Design the base of a sealed linear motor stage, 600 a year, bolted to a machine frame in clean air by eighteen M6 screws (rows ±45 mm, pitch 120) and two 6 mm pins 840 apart at +45. From mid-length, centreline and underside it carries two 15 mm rails at ±47, 24 up (M4 at ±30 to ±510, pitch 60); a 60 mm magnet track, 10 up (M4 at ±24.5; −472.5 to −22.5 and 37.5 to 487.5, pitch 90); end blocks (M5 at ±517.5; ±8, ±24); covers, 140 over all, with 5 mm feet 12 up behind 3 mm pins (±60.5, pitch 240); a 10 mm scale at +60.5, 24 up; sliding M3 square nuts and an earth screw, 7 up; and end plates 1,080 apart. The 161 mm motor lifts the track with 2,000 N across a 0.6 mm gap; a crash pulls each M5 screw with 4 kN.

Everything along this base can share one section, so it is extruded in 6063-T6 and anodised; milling it from plate would remove over two fifths of the metal. The seats of rails and track are milled in one clamping, because their 14 mm step sets the motor's gap. Only the +47 rail gets a shoulder, 3 mm high; the other seat is plain, so that its rail can be set parallel to the first.

Over the motor's 161 mm, the 10 mm floor rises 2,000 × 90³ / (48 × 69,000 × 13,400) = 0.03 mm between the screw rows. The end blocks' M5 threads run right through it. Frame and rail threads, both 12 deep, would meet at their drill tips, but they lie 30 mm apart lengthwise. A 5.3 mm side slot takes each cover's foot. The groove below it, 5.8 mm wide inside, keeps a 5.5 mm square nut from turning.

The model, in CadQuery:

```python
"""Base."""

import cadquery as cq

UP = (0, 0, 1)
DOWN = (0, 0, -1)
BACK = (0, 1, 0)
BOTH = (-1, 1)
PITCH = {2: 0.4, 3: 0.5, 4: 0.7, 5: 0.8, 6: 1}


class Holes:
    """Like holes in a face that looks toward `out`."""

    def __init__(
        self,
        at,
        out,
        d,
        depth,
        kind="drill",  # or tap, ream
        blind=False,
        head=(),  # counterbore: diameter, depth
    ):
        self.at = at
        self.out = out
        self.d = d
        self.depth = depth
        self.kind = kind
        self.blind = blind
        self.head = head

    @property
    def pilot(self):
        """Diameter and depth as drilled."""
        under = {"drill": 0, "ream": 0.2, "tap": PITCH.get(self.d)}[self.kind]
        return round(self.d - under, 2), self.depth + self.blind * under * (5 if self.kind == "ream" else 3)


def grid(xs, ys, zs):
    return [(x, y, z) for x in xs for y in ys for z in zs]


def row(count, pitch):
    return [(i - (count - 1) / 2) * pitch for i in range(count)]


STROKE = 850
LENGTH = STROKE + 236
WIDTH = 140
SIDE = WIDTH / 2
END_T = 3
END = LENGTH / 2 - END_T
SEAM_Z, GROOVE_Z, GROOVE_MOUTH, GROOVE_W, GROOVE_LIP, GROOVE_DEEP = 12, 7, 3.6, 5.8, 2, 6
FLOOR_Z, FLOOR_Y, LEDGE_Z, LEDGE_Y, DATUM_H = 10, 31, 24, 36, 3  # seats of track and rails
FOOT_Y, FOOT_T, FOOT_PLAY = 56, 5, 0.3  # the side cover's foot lies in a slot
PIN_XS = row(5, 240)
PIN_Y = 60.5
PIN_D = 3
MOUNT_XS, MOUNT_YS = row(9, 120), row(2, 90)
MOUNT_HOLES = Holes(grid(MOUNT_XS, MOUNT_YS, [0]), DOWN, 6, 12, "tap", True)  # to the machine frame
BASE_DOWELS = Holes(grid(row(2, 840), MOUNT_YS[1:], [0]), DOWN, 6, 8, "ream", True)  # H7 for ISO 2338 pins, under the datum rail
BASE_PIN_HOLES = Holes(grid(PIN_XS, (-PIN_Y, PIN_Y), [0]), DOWN, PIN_D, SEAM_Z)
BASE_EARTH_HOLE = Holes([(END - 40, SIDE, GROOVE_Z)], BACK, 4, 14, "tap", True)
WALL = 2.5
INSIDE = SIDE - WALL
TOE_L = 29
TOE_Z = FLOOR_Z + 9
TOE_HOLES = Holes(grid([6.5 - TOE_L], row(4, 16), [TOE_Z]), UP, 5.5, TOE_Z - FLOOR_Z, head=(10, 5))
BASE_END_HOLES = Holes([(s * (END + x), y, 0) for s in BOTH for x, y, _ in TOE_HOLES.at], DOWN, 5, FLOOR_Z + 1, "tap")
RAIL_Y = 47
RAIL_W = 15
RAIL_XS = row(18, 60)
BASE_RAIL_HOLES = Holes(grid(RAIL_XS, (-RAIL_Y, RAIL_Y), [LEDGE_Z]), UP, 4, 12, "tap", True)
POLE = 15
POLES = 34
TRACK_L = POLE * POLES
TRACK_T = 5.4
TRACK_XS = row(2, TRACK_L)
TRACK_HOLES = Holes(grid([x + POLE / 2 for x in row(6, 90)], row(2, 49), [TRACK_T]), UP, 4.5, TRACK_T)  # off centre, so a plate fits one way round only
BASE_TRACK_HOLES = Holes([(at + x, y, 0) for at in TRACK_XS for x, y, _ in TRACK_HOLES.at], DOWN, 4, FLOOR_Z + 1, "tap")


def groove(r):
    lower = [(SIDE, GROOVE_MOUTH), (SIDE - GROOVE_LIP, GROOVE_MOUTH), (SIDE - GROOVE_LIP, GROOVE_W), (SIDE - GROOVE_DEEP, GROOVE_W)]
    return [(y, GROOVE_Z - w / 2, r) for y, w in lower] + [(y, GROOVE_Z + w / 2, r) for y, w in reversed(lower)]


def base_section(stock=0):
    """`stock` lies on the faces that are milled after extrusion."""
    back, edge, roof = FOOT_Y - FOOT_PLAY, INSIDE - FOOT_PLAY, SEAM_Z + FOOT_T + FOOT_PLAY
    flank = [(SIDE, -stock, 0), *groove(0.4), (SIDE, SEAM_Z, 0.4), (back, SEAM_Z, 0.5), (back, roof, 1), (edge, roof, 1), (edge, LEDGE_Z + stock, 0)]
    floor = [(LEDGE_Y, FLOOR_Z - 1, 1), (FLOOR_Y, FLOOR_Z - 1, 0.5), (FLOOR_Y, FLOOR_Z + stock, 0)]
    y, z = RAIL_Y - RAIL_W / 2 + stock, LEDGE_Z + DATUM_H
    datum = [(y, LEDGE_Z + stock, 0), (y, z, 0), (LEDGE_Y, z, 0.5)]
    return flank + datum + floor + [(-y, z, r) for y, z, r in reversed(flank + [(LEDGE_Y, LEDGE_Z + stock, 0)] + floor)]


def profile(corners):
    """Closed outline through square corners (y, z, fillet radius); the first and last are sharp."""
    points = [cq.Vector(y, z, 0) for y, z, _ in corners]
    outline = cq.Workplane("YZ").moveTo(*corners[0][:2])
    for i in range(1, len(corners) - 1):
        before, corner, after = points[i - 1:i + 2]
        r = corners[i][2]
        start = corner + (before - corner).normalized() * r
        outline = outline.lineTo(start.x, start.y)
        if r:
            end = corner + (after - corner).normalized() * r
            outline = outline.tangentArcPoint((end.x, end.y), relative=False)
    return outline.lineTo(*corners[-1][:2]).close()


def drill(body, *patterns):
    for holes in patterns:
        face = cq.Workplane(cq.Plane(origin=holes.at[0], xDir=(1, 0, 0), normal=holes.out))
        points = [face.plane.toLocalCoords(cq.Vector(*p)).toTuple()[:2] for p in holes.at]
        for d, depth in filter(None, [(holes.d, holes.depth), holes.blind and holes.pilot, holes.head]):
            body = body.copyWorkplane(face).pushPoints(points).circle(d / 2).cutBlind(-depth)
    return body


base = profile(base_section()).extrude(END, both=True)
base = drill(base, MOUNT_HOLES, BASE_DOWELS, BASE_END_HOLES, BASE_RAIL_HOLES, BASE_TRACK_HOLES, BASE_PIN_HOLES, BASE_EARTH_HOLE)

result = base
```
